Under a drone's nose hangs a camera or loudspeaker mount, up to 3 kg, on rubber dampers. We need the fixed part above the dampers.

Take the mount's upright axis as centre. Four columns, 8 mm across with M4 threads, come down from the frame at (±34, ±34). Four dampers, 14 across with M4 studs 8 long, hang directly below them. Two safety columns, 8 across with M4 threads, must hang at (0, ±38); they catch the mount if the dampers tear. Then a 5 g jolt puts 75 N on each.

A controller 26 by 52 by 14 needs a flat seat on top, its middle at x 29. Two 2.5 mm leads go down the centre. The shell's opening leaves room 95 square. Open to rain from below; 120 a year.

Because dampers and columns are in line, each damper's stud can pass through the part and screw into the column above. In normal flight the load goes straight up, and the part only keeps the columns in place. A flat plate is enough: 2 mm 7075, laser-cut, anodised, 86 mm square with 9 mm corners.

The catches set the thickness. 75 N midway between two columns 68 apart makes 1.3 N m. The section there, less its hole, is 26.5 wide, so the stress is about 72 MPa, far below what 7075 takes.

Six 4.5 mm holes take studs and screws. A stud uses 2 mm in the plate and has 6 left for the column. The central hole is 24 across, so the leads swing freely without rubbing as the mount moves. It ends 4 mm short of the controller, which keeps a full seat for its tape.

CAD program (build123d, mm):

```python
"""Payload plate."""

from build123d import *

CUT = Mode.SUBTRACT
CLEAR = {2: 2.4, 3: 3.4, 4: 4.5, 5: 5.5}
PLATE = 2
PAYLOAD_POST = 34
PAYLOAD_PLATE = 86
CATCH_Y = 38
GIMBAL_BORE = 12


def corners(x, y, about=(0, 0)):
    return [(about[0] + a, about[1] + b) for a in (-x, x) for b in (-y, y)]


CATCHES = [(0, side * CATCH_Y) for side in (-1, 1)]

with BuildPart() as part:
    with BuildSketch():
        RectangleRounded(PAYLOAD_PLATE, PAYLOAD_PLATE, 9)
        Circle(GIMBAL_BORE, mode=CUT)
        with Locations(corners(PAYLOAD_POST, PAYLOAD_POST) + CATCHES):
            Circle(CLEAR[4] / 2, mode=CUT)
    extrude(amount=PLATE)

result = part.part
```
